- Drives a toy's 50-tooth wheel at 50:1 and must hold it still when the motor is off.
- Datum: the motor's front face. Its knurled 2 mm shaft stands out 15 mm.
- The wheel has module 0.5, a 20 degree pressure angle and straight teeth, 1.5 mm wide and thinned by 0.075 mm for backlash. Its axis crosses the shaft's at right angles, 15 mm away and 12.9 mm above the datum.
- A mounting plate fills the first 2.9 mm above the datum.
- Motor: 5,000 rpm free, 3.2 mN·m stalled. When a child forces the mechanism, the wheel pushes along the worm's axis with about 14 N.
- A child pushes it onto the shaft, and it must end at the right height without measuring.
- Runs dry, indoors. 20,000 a year.

At 50:1 on a 50-tooth wheel the worm has one start. The wheel's pitch radius is 12.5 mm, which leaves 2.5 mm for the worm, so it is 6 mm across its threads. The lead angle is then atan(1.57 / 15.7) = 5.7 degrees, shallow enough to lock with dry plastic.

It is moulded in PA6, in a tool parted along the axis. The bore is 9 mm deep and ends in a step: pushed home on the shaft's end, the worm spans 6 to 16 mm above the motor. That clears the plate and covers the mesh, where teeth touch within about 1.4 mm of the centre line.

Six small ribs narrow the bore to 1.9 mm and crush on the shaft, so the thin wall under the thread is not overstretched. A 1.2 mm vent lets the air out. Whether the fit holds the 14 N is to be tested.

CAD program (build123d, mm):

```python
"""Worm. z = 0 is its open end, 6 mm above the motor's front face."""

import math
from build123d import *

PRESS_BORE, BORE_LEAD = 1.9, 0.3        # the bore of toy gears and pulleys for 2 mm shafts
BORE_RIBS, BORE_RIB_H, BORE_RIB_R = 6, 0.04, 0.4    # in the stiff plastics only crush ribs are that tight, and a hub strains by under 2%
MODULE = 0.5
PRESSURE_ANGLE = 20
BACKLASH, TOOTH_ROOT_R = 0.15, 0.12     # straight teeth need room for the worm's lead angle
WORM_D, WORM_L = 6, 10
WORM_LEAD = math.pi * MODULE            # one start, right-handed
WORM_PITCH_R = WORM_D / 2 - MODULE
WORM_SEAT, WORM_VENT_D = 9, 1.2         # the motor's shaft fills the bore to this step, 2 past the wheel's centre line
FLOOR = (Align.CENTER, Align.CENTER, Align.MIN)


def press_bore(z0, z1, ribbed=True, blind=False):
    """A bore for a 2 mm shaft, with a lead-in at each open end. Only soft polyethylene takes it without ribs."""
    r = PRESS_BORE / 2
    mouths = [Location((0, 0, z0)), Location((0, 0, z1), (180, 0, 0))]
    with BuildPart() as bore:
        with BuildSketch(Plane.XY.offset(z0)):
            Circle(r + BORE_RIB_H if ribbed else r)
            if ribbed:
                with PolarLocations(r + BORE_RIB_R, BORE_RIBS, start_angle=180 / BORE_RIBS):
                    Circle(BORE_RIB_R, mode=Mode.SUBTRACT)
        extrude(amount=z1 - z0)
        with Locations(*mouths[:1 if blind else 2]):
            Cone(r + BORE_LEAD, r - BORE_LEAD, 2 * BORE_LEAD, align=FLOOR)
    return bore.part


def worm_groove():
    """One right-hand turn of the worm's groove, which starts on the X axis."""
    slope = math.tan(math.radians(PRESSURE_ANGLE))
    root_r, top_r = WORM_PITCH_R - 1.25 * MODULE, WORM_D / 2 + 0.1
    half = [(r, WORM_LEAD / 4 + BACKLASH / 4 + (r - WORM_PITCH_R) * slope) for r in (root_r, top_r)]
    with BuildPart() as groove:
        with BuildLine() as path:
            Helix(WORM_LEAD, WORM_LEAD, WORM_PITCH_R)
        with BuildSketch(Plane.XZ) as gap:
            Polygon(*[(r, -z) for r, z in half], *half[::-1], align=None)
            fillet(gap.vertices().group_by(Axis.X)[0], TOOTH_ROOT_R)
        sweep(path=path.line, is_frenet=True)
    return groove.part


groove = worm_groove()
with BuildPart() as part:
    Cylinder(WORM_D / 2, WORM_L, align=FLOOR, rotation=(0, 0, 45))
    chamfer(part.edges().filter_by(GeomType.CIRCLE), 1.5 * MODULE)
    for turn in range(-1, math.ceil(WORM_L / WORM_LEAD) + 1):
        with Locations((0, 0, turn * WORM_LEAD)):
            add(groove, mode=Mode.SUBTRACT)
    add(press_bore(0, WORM_SEAT, blind=True), mode=Mode.SUBTRACT)
    Cylinder(WORM_VENT_D / 2, WORM_L, align=FLOOR, mode=Mode.SUBTRACT)

result = part.part
```
